Between two plates 5 mm apart, at the left side of a quadcopter's body, an opening between the arm roots needs a light filler to keep out grass; it carries no load, and 800 a year are wanted. From a datum on the centreline, x left and y aft, both arms are 10 mm wide: the front one's axis passes (20.8, −39.8) and runs outward 12.5 degrees forward of square, the rear one's passes (21.2, 16.8) and runs 45 degrees aft. From 6 to 11 mm inboard of that point the rear arm narrows to 7 mm, on its forward side. The lower plate, 1.5 mm thick, has its edge at x 26 beside the arms and x 20 midway, with 3.2 mm holes at (16.6, −16.5) and (16.6, −6.5), and two 5.7 mm screw heads under the upper plate at (15.2, −26.8) and (15.2, 3.8) must stay within reach of a key from below, through the lower plate's window.

With no load to carry and no need to flex, the filler is printed in PA12, which needs no tool at 800 a year. It is 4.7 mm high in the 5 mm gap, so it never takes the clamping meant for the arms, and it stands 0.15 mm off the front arm's flank. At the rear it runs on to y 12 (`STRIP_END_Y`), where the outer wall meets the arm's full width with the same 0.15 mm of play. An end at y 8 would lie beside the narrowed root, and a way 1.5 mm wide between the wall's end and the arm would let grass in.

Two pegs, 2.9 mm across and 1.4 mm long, drop into the lower plate's holes and end inside its thickness. They locate the strip with no screws of its own.

The outer face follows the lower plate's edge. Behind it only a 2 mm wall and a 1 mm floor remain; the rest is hollow, to save mass. Notches of 3.2 mm radius run right through at the two screw heads, so a key reaches them from below. Two shallow grooves run along the outer face.

The model, in CadQuery:

```python
"""Left strip. Closes the gap between two arm roots; two pegs stand in the clamp plate."""

import math
import cadquery as cq

ARM_T = 5
M3_CLEAR = 3.2
HEAD_ROOM_D = 6.4  # ISO 7380 M3 head
PRINT_PLAY = 0.15  # on each side
LEAD_IN = 0.4
FRONT_MOTOR = (94, -56)
FRONT_SWEEP = -12.5
REAR_MOTOR = (88.4, 84)
REAR_SWEEP = 45
ARM_W = 10
STACK_Y, STACK_PITCHES = -11.5, (30.5, 20)  # flight controller squares, M3
CLAMP = [(0, -41, 12), (13.5, -42.6, 3), (18.5, -46.6, 3), (25.6, -44.2, 3), (26, -37, 5), (16.2, STACK_Y, 60), (26, 15.5, 4), (25.5, 20.2, 3), (19.5, 22.4, 3), (0, 8, 8)]
STRIP_PEGS, STRIP_PEG_D, STRIP_PEG_H = [(16.6, STACK_Y + way * 5) for way in (-1, 1)], M3_CLEAR - 2 * PRINT_PLAY, 1.4
STRIP_X, STRIP_END_Y, STRIP_WALL, STRIP_GROOVE = (14.5, 30), 12, 2, (0.6, 0.3)
TRAY_FLOOR = 1


def profile(corners, z=0):
    """A closed outline at height z with straight sides between the corners (x, y, radius)."""
    points, ends = [cq.Vector(x, y, 0) for x, y, _ in corners], []
    for k, (*_, radius) in enumerate(corners):
        here = points[k]
        back, on = (points[k - 1] - here).normalized(), (points[(k + 1) % len(points)] - here).normalized()
        half = back.getAngle(on) / 2
        reach = radius / math.tan(half)
        crown = here + (back + on).normalized() * (radius / math.sin(half) - radius) if radius else None
        ends.append((here + back * reach, crown, here + on * reach))
    outline = cq.Workplane("XY", origin=(0, 0, z)).moveTo(ends[0][2].x, ends[0][2].y)
    for start, crown, end in ends[1:] + ends[:1]:
        outline = outline.lineTo(start.x, start.y)
        if crown is not None:
            outline = outline.threePointArc((crown.x, crown.y), (end.x, end.y))
    return outline.close()


def flipped(corners, x=1, y=1, shift=0):
    return [(x * u, y * v + shift, radius) for u, v, radius in corners]


def both_halves(half):
    return half + flipped([corner for corner in half[::-1] if corner[0]], x=-1)


def pairs(*points):
    return [(side * x, y) for x, y in points for side in (1, -1)]


def square(y, pitch):
    return pairs((pitch / 2, y - pitch / 2), (pitch / 2, y + pitch / 2))


def on_arm(motor, sweep, u, v=0):
    """A point of the frame, u outward from a left motor and v toward the tail."""
    c, s = math.cos(math.radians(sweep)), math.sin(math.radians(sweep))
    return motor[0] + u * c - v * s, motor[1] + u * s + v * c


def arm_u(motor, sweep, x, v):
    """How far out along an arm its line v crosses the frame's x."""
    return (x - on_arm(motor, sweep, 0, v)[0]) / math.cos(math.radians(sweep))


def arm_edge(motor, sweep, x, v):
    return on_arm(motor, sweep, arm_u(motor, sweep, x, v), v)


FRONT, REAR = (FRONT_MOTOR, FRONT_SWEEP), (REAR_MOTOR, REAR_SWEEP)
STACK_SCREWS = square(STACK_Y, STACK_PITCHES[0])

flank, height = ARM_W / 2 + PRINT_PLAY, ARM_T - 2 * PRINT_PLAY
inner, outer = STRIP_X
gap = [(*arm_edge(*FRONT, inner, flank), 1), (*arm_edge(*FRONT, outer, flank), 0), (outer, STRIP_END_Y, 0),
       (REAR_MOTOR[0] - (REAR_MOTOR[1] - STRIP_END_Y) + flank * math.sqrt(2), STRIP_END_Y, 0), (*arm_edge(*REAR, inner, -flank), 1)]
plate = both_halves(CLAMP)

part = profile(gap).extrude(height).intersect(profile(plate).extrude(height))
for z in (height / 3, 2 * height / 3):
    core = profile(plate, z).offset2D(-STRIP_GROOVE[1]).extrude(STRIP_GROOVE[0], both=True)
    part = part.cut(profile(gap, z).extrude(STRIP_GROOVE[0] / 2, both=True).cut(core))
part = part.cut(profile(plate, TRAY_FLOOR).offset2D(-STRIP_WALL).extrude(height))
part = part.cut(cq.Workplane("XY").pushPoints(STACK_SCREWS).circle(HEAD_ROOM_D / 2).extrude(height))
part = part.union(cq.Workplane("XY").pushPoints(STRIP_PEGS).circle(STRIP_PEG_D / 2).extrude(-STRIP_PEG_H))
part = part.faces("<Z").edges().chamfer(LEAD_IN)

result = part
```
